All cables of a robot arm rise through the middle of its waist. This part keeps them off the turning gears and gives the grease seal something to run on. It stands still.

Heights are from the underside of the base's deck, on the waist axis:
- deck: 58 bore, four M4 threads on a 76 circle at 45°, an O-ring in a rebate 64.8 across round the bore, and a 7 grease inlet that opens into the bore, its axis at 10; fitted from below;
- reducer bore, 57, from 20 up;
- gear bore, 53, from 95 to 119, at up to 790 rpm;
- lip seal for a 50 shaft, from 121 to 129, at 25 rpm;
- turret roof, 54 bore, ending at 137.

The cable bundle is 41 across and twists by 165° either way. A rubber bush with a 1.5 wall protects it at each end. Grease outside, cables inside. 150 a year.

Two diameters are settled at once. The bundle and its bushes need 41 + 2 x 1.5 = 44 inside, and the seal needs 50 outside. That leaves a wall of 3, and the 53 gear bore passes 1.5 clear.

I turn it in C45 from hollow bar, which saves boring out a solid one, and zinc-plate it. At 25 rpm the seal rubs at only 0.07 m/s, so heat is no concern. But turning leaves a fine helix, which pumps grease past the lip, and soft zinc wears off under it. So after plating, the seal's track from 119 to 131 is plunge-ground to Ra 0.2 to 0.8, within 50 h11, which also takes the zinc off there.

The lower end has a flange 88 across and 5 thick. It covers the O-ring's rebate and takes four M4 screws, whose holes are drilled in a jig. A pilot 7 long centres the tube in the deck's bore, short enough to leave the grease inlet open; above it the outside drops to 50, up to the last 5. The top ends at 142, 5 above the turret's roof, so the upper bush sits in the open. The bore's ends are chamfered, 1.5 below and 0.5 above, to lead the bushes in. The top end also has to pass up through the seal, and a seal for a 50 shaft needs a lead-in from 46.5 or less. A plain chamfer of 1 would start at 48 and could fold the lip. So the top 5 taper from 50 to 46.5, at 19° to the axis; they end up above the roof, clear of the seal's track. With the bore's small chamfer, that leaves a flat end 0.75 wide for the upper bush to sit on. The taper is polished free of burrs, and greased before the tube goes up.

The model, in OpenSCAD:

```openscad
// Cable tube, upright on the waist axis. z = 0 is the underside of the base; the deck's underside, from which the brief's heights are taken, is at z = 90.

$fn = 180;
eps = 0.5;

CLEAR = 4.5;  // M4

// The diameter that slides into a bore; large bores are milled, and need more play.
function spigot(bore) = bore - (bore <= 100 ? 0.04 : 0.08);

DECK = 90;  // under the J1 output
TUBE_D = 50;
TUBE_BORE = 44;
TUBE_PILOT = 58;
TUBE_PILOT_TOP = 97;
TUBE_TOP = 232;
TUBE_TAPER = [46.5, 5];  // leads the top end through the seal's lip: diameter at the end, length
FLANGE_D = 88;
SCREW_COUNT = 4;
SCREW_PCD = 76;
SEAT = DECK - 5;  // the screw heads bear here

BORE_CHAMFER = 1.5;
CHAMFER = 0.5;

module cable_tube() {
    bore = TUBE_BORE / 2;
    flange = FLANGE_D / 2;
    pilot = spigot(TUBE_PILOT) / 2;

    rotate_extrude()
        polygon([
            [bore, SEAT + BORE_CHAMFER],
            [bore + BORE_CHAMFER, SEAT],
            [flange - CHAMFER, SEAT],
            [flange, SEAT + CHAMFER],
            [flange, DECK],
            [pilot, DECK],
            [pilot, TUBE_PILOT_TOP - CHAMFER],
            [pilot - CHAMFER, TUBE_PILOT_TOP],
            [TUBE_D / 2, TUBE_PILOT_TOP],
            [TUBE_D / 2, TUBE_TOP - TUBE_TAPER[1]],
            [TUBE_TAPER[0] / 2, TUBE_TOP],
            [bore + CHAMFER, TUBE_TOP],
            [bore, TUBE_TOP - CHAMFER]
        ]);
}

module screw_holes() {
    for (k = [0 : SCREW_COUNT - 1])
        rotate([0, 0, 45 + 360 * k / SCREW_COUNT])
            translate([SCREW_PCD / 2, 0, SEAT - eps])
                cylinder(d = CLEAR, h = DECK - SEAT + 2 * eps);
}

difference() {
    cable_tube();
    screw_holes();
}
```
